An oil skimmer's head has a sheet cover, bent from one piece and open at the top. This part closes it. Datums are the cover's outer front face and its top edge.

- Inside, the cover is 150.5 mm wide, and its back wall starts 135.5 mm behind the front. The back corners have a 1.5 mm inside radius.
- At the front, the cover's two side walls turn inwards as 12 mm lips, cut at 45 degrees at the top. The space between them needs a matching edge.
- Behind the lips stands a frame plate, its face 2 mm behind the front datum and its top edge 2.5 mm down.
- An M5 screw holds the cover down, on the centre line and 14 mm behind the front. It rests on a support 1.5 mm below the top.
- The 12 kg machine may be lifted by the cover.
- Splashed oil; 300 a year.

The support sits 1.5 mm down, so a 1.5 mm sheet lies flush with the cover's top edge. DC01 bends and welds easily and is powder coated with the cover.

The blank is laser cut and bent once. The flat part is 150.3 mm wide, which leaves 0.1 mm on each side for the weld, and its back corners are rounded to 1.5 mm to fit the cover's bends. The front edge turns down as a 12 mm lip with 45 degree ends, so the three lips meet in mitres and frame the plate. It leaves 0.5 mm to the plate's face.

The screw hole is 5.5 mm. It lies only 14 mm from the bent lip, which stiffens the sheet where the 118 N lifting load enters.

The model, in build123d:

```python
"""Cover top. In use +x points down and +y to the back; the cover's top edge is at x = -320, its front face at y = -58 and its centre line at z = 0."""

from build123d import *

M3 = 3
M5 = 5
M6 = 6
M8 = 8
CLEAR = {M3: 3.4, M5: 5.5, M6: 6.6, M8: 9}  # ISO 273
HEAD_H, HEAD_W, HEAD_D = 320, 153.5, 137
SHEET = 1.5
LIP = 12
SEAM_GAP = 0.1
CORNER_R = 2 * SHEET
AXIS_Z = HEAD_W / 2
FRONT_Y = -58
BACK_Y = FRONT_Y + HEAD_D
TOP_SCREW_Y = -44
TO_X = Rot(0, 90, 0)


def folded(corners, thickness, radius):
    """Section of a bent sheet: its outside runs anticlockwise through the corners; radius is the inner one."""
    with BuildSketch() as section:
        with BuildLine():
            FilletPolyline(*corners, radius=radius + thickness)
            offset(amount=thickness, side=Side.LEFT)
        make_face()
    return section.sketch


def mitre(gap):
    """Outline of the top lip, between the two side lips."""
    half = [(-HEAD_H, AXIS_Z - CORNER_R - gap), (CORNER_R - HEAD_H, AXIS_Z - CORNER_R - gap), (LIP - HEAD_H, AXIS_Z - LIP - gap)]
    return [(x, -z) for x, z in half] + half[::-1]


back, half = BACK_Y - SHEET - SEAM_GAP, AXIS_Z - SHEET - SEAM_GAP
with BuildPart() as top:
    with BuildSketch():
        add(folded([(-HEAD_H, back), (-HEAD_H, FRONT_Y), (LIP - HEAD_H, FRONT_Y)], SHEET, SHEET))
    extrude(amount=half, both=True)
    fillet(top.edges().filter_by(Axis.X).group_by(Axis.Y)[-1], SHEET)
    with BuildSketch(Plane.XZ.offset(-FRONT_Y)):
        Rectangle(2 * HEAD_H, HEAD_W)
        Polygon(*mitre(SEAM_GAP), align=None, mode=Mode.SUBTRACT)
    extrude(amount=-CORNER_R, mode=Mode.SUBTRACT)
    with Locations(Pos(-HEAD_H, TOP_SCREW_Y, 0) * TO_X):
        Hole(CLEAR[M5] / 2)

result = top.part
```
